The flat top of a rescue robot's front case is also its load deck: 10 kg of kit is strapped onto it. The case below is 240 × 226 mm and has six M6 studs at (−110, −70), (−110, 30), (−75, 103), (65, 103), (110, 0) and (10, −103) from its centre, with tall nuts on top and metal rings that hold the lid 2 mm above the rim on a foam gasket. A camera cable enters through an M12 × 1.5 gland at (92, 85), locked by a nut inside. It gets hosed down and wades with up to 150 mm of water over it; one per robot, ten robots a year.

A load deck should have nothing standing up except the nuts and the gland, so this is a flat plate of 5052, 244 × 230 mm. It overhangs the case by 2 mm all round, which covers the gasket's edge. The corners are rounded at 8 mm.

Stiffness sets the thickness, because a lid that sags lifts off its gasket between the studs. At 4 mm, 100 N in the middle of a 226 mm span bends it by about 0.0116 × 100 × 226² / 410,000 = 0.14 mm if its edges are supported all round. On six studs it bends more, so the seal needs a dip test.

The same 4 mm holds under three turns of the gland's thread. That locates the gland, and the locknut carries the pull.

The six stud holes are 6.6 mm, so the lid drops over all of them at once. The outline and those holes are cut by laser, and the gland's thread is drilled and tapped in a jig.

The part in build123d (millimetres):

```python
"""Case lid."""

import math
from typing import NamedTuple
from build123d import *

UP = (0, 0, 1)
LEAD_IN = 0.5  # chamfer at the mouth of reamed and bored holes; this lid has none
CASE_L = 240
CASE_W = 226
CASE_LID_T = 4
POSTS = [(-110, -70), (-110, 30), (-75, 103), (65, 103), (110, 0), (10, -103)]
CASE_GLAND = (92, 85)
METRIC = {3: (0.5, 5.5, 2.5, 3.4, 5.7, 1.65), 4: (0.7, 7, 3, 4.5, 7.6, 2.2), 5: (0.8, 8.5, 4, 5.5, 9.5, 2.75), 6: (1, 10, 5, 6.6, 10.5, 3.3), 8: (1.25, 13, 6, 9, 14, 4.4), 10: (1.5, 16, 8, 11, 17.5, 5.5),
          16: (2, 24, 14, 17.5, 28, 8.8)}
DRILL_POINT, GLAND_PITCH = 140, 1.5


class Bore(NamedTuple):
    """A hole that enters at `at` against `up`. seat is a counterbore (diameter, depth), sunk a countersink's diameter."""
    at: tuple
    up: tuple
    d: float
    depth: float
    kind: str = "drill"
    through: bool = True
    pitch: float = 0
    seat: tuple = (0, 0)
    sunk: float = 0

    @property
    def drill(self):
        return round(self.d - {"drill": 0, "tap": self.pitch, "ream": 0.2 if self.d < 13 else 0.5, "bore": 0}[self.kind] + 0.001, 1)

    @property
    def drilled(self):
        return self.depth if self.through else self.depth + {"tap": 2 * self.pitch, "ream": 1}.get(self.kind, 0)


def tapped(m, spots, up, depth, through=False, pitch=0, **more):
    return [Bore(p, up, m, depth, "tap", through, pitch or METRIC[m][0], **more) for p in spots]


def frame(at, up=UP, x=None):
    return Plane(origin=at, x_dir=x, z_dir=up).location


def level(spots, z):
    return [(x, y, z) for x, y in spots]


def revolved(points):
    with BuildPart() as solid:
        with BuildSketch(Plane.XZ):
            Polygon(*points, align=None)
        revolve(axis=Axis.Z)
    return solid.part


def cut_holes(holes):
    """Takes the listed holes out of the part that is being built."""
    cutters = []
    for h in holes:
        r, core = h.d / 2, h.drill / 2
        mouth = [(r, 0)]
        if h.seat[1]:
            mouth = [(h.seat[0] / 2, 0), (h.seat[0] / 2, -h.seat[1]), (r, -h.seat[1])]
        elif h.sunk or h.kind in ("ream", "bore"):
            rim = h.sunk / 2 or r + LEAD_IN
            mouth = [(rim, 0), (r, r - rim)]
        tip = 0 if h.through or h.kind == "bore" else core / math.tan(math.radians(DRILL_POINT / 2))
        outline = dict.fromkeys([(0, 0), *mouth, (r, -h.depth), (core, -h.depth), (core, -h.drilled), (0, -h.drilled - tip)])
        cutters.append(frame(h.at, h.up) * revolved(list(outline)))
    if cutters:
        add(cutters, mode=Mode.SUBTRACT)


def panel(length, width, corner, *holes, at=(0, 0)):
    """A rounded rectangle with rows of (diameter, places) cut out of it."""
    with BuildSketch() as flat:
        with Locations(at):
            RectangleRounded(length, width, corner)
        for d, spots in holes:
            with Locations(*spots):
                Circle(d / 2, mode=Mode.SUBTRACT)
    return flat.sketch


CASE_LID_HOLES = tapped(12, level([CASE_GLAND], CASE_LID_T), UP, CASE_LID_T, True, GLAND_PITCH)


def case_lid_flat():
    return panel(CASE_L + 4, CASE_W + 4, 8, (METRIC[6][3], POSTS))


flat = case_lid_flat()
t = CASE_LID_T
holes = CASE_LID_HOLES

with BuildPart() as sheet:
    extrude(flat, amount=t, dir=UP)
    cut_holes(holes)

result = sheet.part
```
